A wafer grinder's bed carries the wheel's column and the wafer's table, and holds them true while the wheel's 300 N pushes them apart, 400 mm in front of the column's face. Measured from the machine's middle, its front and the bed's six supports (M16 at x = ±320, y = 260, 690, 1060 mm), it takes at z = 485 two size 25 rails, 600 long, at x = ±200, y = 415; the column's foot, 600 x 270 at y = 1015, with two dowels and eight M16 bolts at x = ±273; the table's screw and motor at x = −310; and buffers and a gauge post near x = 300. Below the table a spindle with its lines travels 265 mm, reaches x = 135, z = 125 and, above z = 384, forward to y = 146 when it overruns 7 mm into its buffer, and is serviced from both sides; a knee recess takes y < 120 below z = 345, and 40 a year are built. The table's lines come in from the rear at x = −70, z = 205, and their drag chain is screwed down at x = 72, y = 580, z = 125. The bed also carries guards round its top, a grease block on its left wall and a water separator on its right one.

Grey iron damps the grinding and can be scraped. At 40 a year it is cast from foam patterns, which need no pattern equipment.

The body is 580 mm wide with 25 mm walls. Its trough, 280 mm wide, clears the moving parts by 5 mm on the right. The 35 mm deck spans only 100 mm between walls under each rail, and the column's bolts stand over the outer walls, so their pull runs straight down.

The foot flange is 720 mm wide, which puts the support bolts outside the walls, where a key reaches them. In front, deck and trough jut 20 mm forward, over the knee recess; without that, the spindle's motor would hit the front wall on an overrun.

Seats stand 5 mm proud, so on top only they are milled; those of rails and column are then scraped. One rail is set against a 4 mm shoulder. Windows of 180 x 260 mm in both sides give access to the spindle's lower end.

CAD program (CadQuery, mm):

```python
"""Bed. Heights in the code are from the floor, 250 under the supports; the finished solid has its origin at the machine's middle, y = 638, on the supports."""

import cadquery as cq
import math


def pm(half, about=0):
    return about - half, about + half


def grid(xs, ys):
    """Every point with one of these x and y; each is a number or several."""
    xs, ys = (v if isinstance(v, (tuple, list)) else (v,) for v in (xs, ys))
    return [(x, y) for x in xs for y in ys]


def row(pitch, count, about=0):
    return [about + pitch * (k - (count - 1) / 2) for k in range(count)]


PITCH = {3: 0.5, 4: 0.7, 5: 0.8, 6: 1, 8: 1.25, 10: 1.5, 12: 1.75, 16: 2, 20: 2.5}
CLEAR = {3: 3.4, 4: 4.5, 5: 5.5, 6: 6.6, 8: 9, 10: 11, 12: 13.5, 16: 17.5}
FOOT_H = 70
BEAM_H = 160
BEARER_X = 320
BEAM_TOP, PAD_T, PAD_Y = FOOT_H + BEAM_H, 20, (260, 690, 1060)
BED_HALF, BED_WAIST, BED_FRONT, BED_REAR, BED_WALL = 360, 290, 126, 1150, 25
BED_FOOT, BED_FLANGE, BED_TOP, CAST_PAD = BEAM_TOP + PAD_T, 35, 735, 5
TROUGH_HALF, TROUGH_REAR, TROUGH_FLOOR = 140, 830, 375
DECK_FRONT, BAY_FLOOR, BAY_UNDER = BED_FRONT - 20, 622, 604  # over the knee recess deck and trough jut forward, so that only the buffer stops an overrun
CELL_PITCH, BED_Y = 248.5, (BED_FRONT + BED_REAR) / 2
CELL_Y, TROUGH_DRAIN = row(CELL_PITCH, 4, BED_Y), (0, 300, TROUGH_FLOOR)
BED_WINDOW_W, BED_WINDOW_H, BED_WINDOW_Z = 180, 260, 540  # with the table at the door, encoder, union and their screws lie between these windows
BED_COVER_SCREWS = grid(pm(98, CELL_Y[0]), pm(125, BED_WINDOW_Z))
BED_BOLTS = grid(pm(BEARER_X), PAD_Y)
COLUMN_BOLTS = grid(pm(273), row(70, 4, 1015))
COLUMN_DOWELS, DOWEL_D = grid(pm(273), 1015), 12
RELIEF = 3  # machined pads stand so far off the skin of the slides
RAIL_EDGE = 4  # the left rail of each slide is set against a milled shoulder
RAIL_25 = dict(w=23, pitch=60, holes=10, length=600)
SCREW_25 = dict(length=400)
SUPPORT_20 = dict(across=70, fixed_l=35, along=19, b=12)
BUFFER_L, LUG_W, LUG_L = 20, 35, 40
TABLE_Y, TABLE_RANGE = 500, (-255, 10)
TABLE_RAIL_X = 200
TABLE_RAIL_Y = 415
SADDLE_HALF = 240
LUG_Y = 40
STOP_LUG_Y = LUG_Y - RELIEF
TABLE_SCREW_X, TABLE_SHOULDER, TABLE_MOTOR_Y = -310, 640, 769
GUARD_SCREW_X = pm(280)
GUARD_SCREW_Y = row(250, 3, 470)
GUARD_SCREW_Z = 712
TABLE_CHAIN_X = 72
TUNNEL_X = -70
TUNNEL_H = 105
TUNNEL_ROOF = 485
GAUGE_POST_AT = (320, 445, BED_TOP)
BED_EARTH = (-BED_HALF, 1060, GUARD_SCREW_Z)
SEPARATOR_AT = (BED_WAIST, 500, 555)


def level(z):
    return cq.Workplane("XY", origin=(0, 0, z))


def wall(x):
    """An upright plane across x; its points are (y, z)."""
    return cq.Workplane("YZ", origin=(x, 0, 0))


def pad(points, z, w, h, length, r=0):
    """Upright blocks from z, up or (with a negative length) down."""
    body = level(z).pushPoints(points).rect(w, h).extrude(length)
    return body.edges("|Z").fillet(r) if r else body


def tap(body, spots, size, depth):
    """Metric coarse threads; the core hole goes three pitches further."""
    core = depth + math.copysign(3 * PITCH[size], depth)
    body = body.cut(spots.circle(size / 2).extrude(depth))
    return body.cut(spots.circle((size - PITCH[size]) / 2).extrude(core))


STOP_REACH = LUG_L / 2 + BUFFER_L
TABLE_STOP_HOLES = [
    (SADDLE_HALF + LUG_W / 2 + x, TABLE_Y + STOP_LUG_Y + end + s * (STOP_REACH + 34))
    for s, end in zip((-1, 1), TABLE_RANGE)
    for x in (-5, 28)
]
TABLE_SCREW_HOLES = (
    grid(
        pm(SUPPORT_20["across"] / 2, TABLE_SCREW_X),
        pm(SUPPORT_20["along"] / 2, TABLE_SHOULDER + 2 + SUPPORT_20["fixed_l"] / 2),
    )
    + grid(
        pm(SUPPORT_20["across"] / 2, TABLE_SCREW_X),
        TABLE_SHOULDER - SCREW_25["length"] - SUPPORT_20["b"] / 2,
    )
    + grid(pm(41, TABLE_SCREW_X), TABLE_MOTOR_Y - 10)
)

deck, length = BED_TOP - CAST_PAD, BED_REAR - BED_FRONT
under, front = deck - 35, BED_FRONT + BED_WALL
cell_w, cell_x = BED_WAIST - TROUGH_HALF - 2 * BED_WALL, pm((BED_WAIST + TROUGH_HALF) / 2)
trough_y = (front + TROUGH_REAR) / 2

shoulder = cq.Workplane(
    "XY", origin=(-TABLE_RAIL_X - 22, TABLE_RAIL_Y - RAIL_25["length"] / 2, deck)
).box(22 - RAIL_25["w"] / 2, RAIL_25["length"], CAST_PAD + RAIL_EDGE, centered=False)

bed = (
    pad([(0, BED_Y)], BED_FOOT, 2 * BED_WAIST, length, deck - BED_FOOT)
    .union(pad([(0, BED_Y)], BED_FOOT, 2 * BED_HALF, length, BED_FLANGE, 20))
    .union(pad([(0, (DECK_FRONT + BED_REAR) / 2)], under, 2 * BED_HALF, BED_REAR - DECK_FRONT, BED_FLANGE, 20))
    .union(pad([(0, BED_FRONT)], BAY_UNDER, 2 * (TROUGH_HALF + BED_WALL), 2 * (BED_FRONT - DECK_FRONT), under - BAY_UNDER, 15))
    .union(pad(grid(0, row(CELL_PITCH, 3, BED_Y)), BED_FOOT, 2 * BED_HALF - 10, 20, deck - BED_FOOT, 8))  # outer ribs
    .union(pad(grid(pm(TABLE_RAIL_X), TABLE_RAIL_Y), deck, 44, RAIL_25["length"], CAST_PAD))
    .union(shoulder)
    .union(pad([(TABLE_SCREW_X, 234)], deck, 100, 50, CAST_PAD, 5))
    .union(pad([(TABLE_SCREW_X, 704)], deck, 100, 140, CAST_PAD, 5))
    .union(pad([(298, 415)], deck, 124, 450, CAST_PAD, 5))  # stops and gauge post
    .union(pad([(0, 1015)], deck, 600, 270, CAST_PAD, 10))
    .cut(pad([(0, trough_y)], BED_TOP, 2 * TROUGH_HALF, TROUGH_REAR - front, TROUGH_FLOOR - BED_TOP, 20))
    .cut(pad([(0, DECK_FRONT + BED_WALL + 40)], BED_TOP, 2 * TROUGH_HALF, 80, BAY_FLOOR - BED_TOP, 20))
)

# Cored from below and from the sides
bed = (
    bed.cut(pad([(0, trough_y)], BED_FOOT, 2 * TROUGH_HALF, TROUGH_REAR - front, TROUGH_FLOOR - BED_WALL - BED_FOOT, 20))
    .cut(pad([(0, (TROUGH_REAR + BED_REAR) / 2)], BED_FOOT, 2 * TROUGH_HALF, BED_REAR - TROUGH_REAR - 2 * BED_WALL, under - BED_FOOT, 20))
    .cut(pad(grid(cell_x, CELL_Y), BED_FOOT, cell_w, 228.5, under - BED_FOOT, 20))
)
for s in (1, -1):
    bed = bed.cut(wall(s * BED_WAIST).pushPoints(grid(CELL_Y[1:], 500)).circle(60).extrude(-s * BED_WALL))  # also for lifting hooks
windows = (
    wall(-BED_WAIST)
    .pushPoints([(CELL_Y[0], BED_WINDOW_Z)])
    .rect(BED_WINDOW_W, BED_WINDOW_H)
    .extrude(2 * BED_WAIST)
    .edges("|X")
    .fillet(30)
)
drain = cq.Workplane("XY", origin=TROUGH_DRAIN).circle(20).extrude(-BED_WALL)
tunnel = (
    cq.Workplane("XZ", origin=(TUNNEL_X, TROUGH_REAR - 20, TUNNEL_ROOF - TUNNEL_H / 2))
    .rect(110, TUNNEL_H)
    .extrude(-(BED_REAR - TROUGH_REAR + 20))
    .edges("|Y")
    .fillet(25)
)
bed = (
    bed.cut(windows)
    .cut(drain)  # a weeping union drips on to the middle tray, which has a leak sensor
    .cut(tunnel)  # for the table's lines
    .cut(level(BED_FOOT + BED_FLANGE).pushPoints(BED_BOLTS).circle(CLEAR[16] / 2).extrude(-BED_FLANGE))
)

# Column, rails, gauge post, table screw and stops
bed = tap(bed, level(BED_TOP).pushPoints(COLUMN_BOLTS), 16, -34)
bed = bed.cut(level(BED_TOP).pushPoints(COLUMN_DOWELS).circle(DOWEL_D / 2).extrude(-25))
rail_holes = grid(pm(TABLE_RAIL_X), row(RAIL_25["pitch"], RAIL_25["holes"], TABLE_RAIL_Y))
bed = tap(bed, level(BED_TOP).pushPoints(rail_holes), 6, -16)
bed = tap(bed, cq.Workplane("XY", origin=GAUGE_POST_AT).polarArray(31, 45, 360, 4), 6, -16)
bed = tap(bed, level(BED_TOP).pushPoints(TABLE_SCREW_HOLES + TABLE_STOP_HOLES), 8, -20)

# Table chain and its clamp
bed = tap(bed, level(TROUGH_FLOOR).pushPoints(grid(pm(15, TABLE_CHAIN_X), 580)), 6, -14)
bed = tap(bed, level(TROUGH_FLOOR).pushPoints([(TABLE_CHAIN_X, 540)]), 5, -12)

# Grease block, behind the left rear panel
bed = tap(bed, wall(-BED_WAIST).pushPoints(grid(1110, pm(14, 430))), 4, 10)

# Guards, window covers, separator and earth
for s in (1, -1):
    bed = tap(bed, wall(s * BED_HALF).pushPoints(grid(GUARD_SCREW_Y, GUARD_SCREW_Z)), 6, -s * 14)
    bed = tap(bed, wall(s * BED_WAIST).pushPoints(BED_COVER_SCREWS), 6, -s * 14)
front_screws = cq.Workplane("XZ", origin=(0, DECK_FRONT, 0)).pushPoints(grid(GUARD_SCREW_X, GUARD_SCREW_Z))
bed = tap(bed, front_screws, 6, -14)
bed = tap(bed, wall(SEPARATOR_AT[0]).pushPoints(grid(pm(78, SEPARATOR_AT[1]), SEPARATOR_AT[2])), 6, -14)
bed = tap(bed, wall(BED_EARTH[0]).pushPoints([BED_EARTH[1:]]), 5, 12)

result = bed.translate((0, -BED_Y, -BED_FOOT))
```
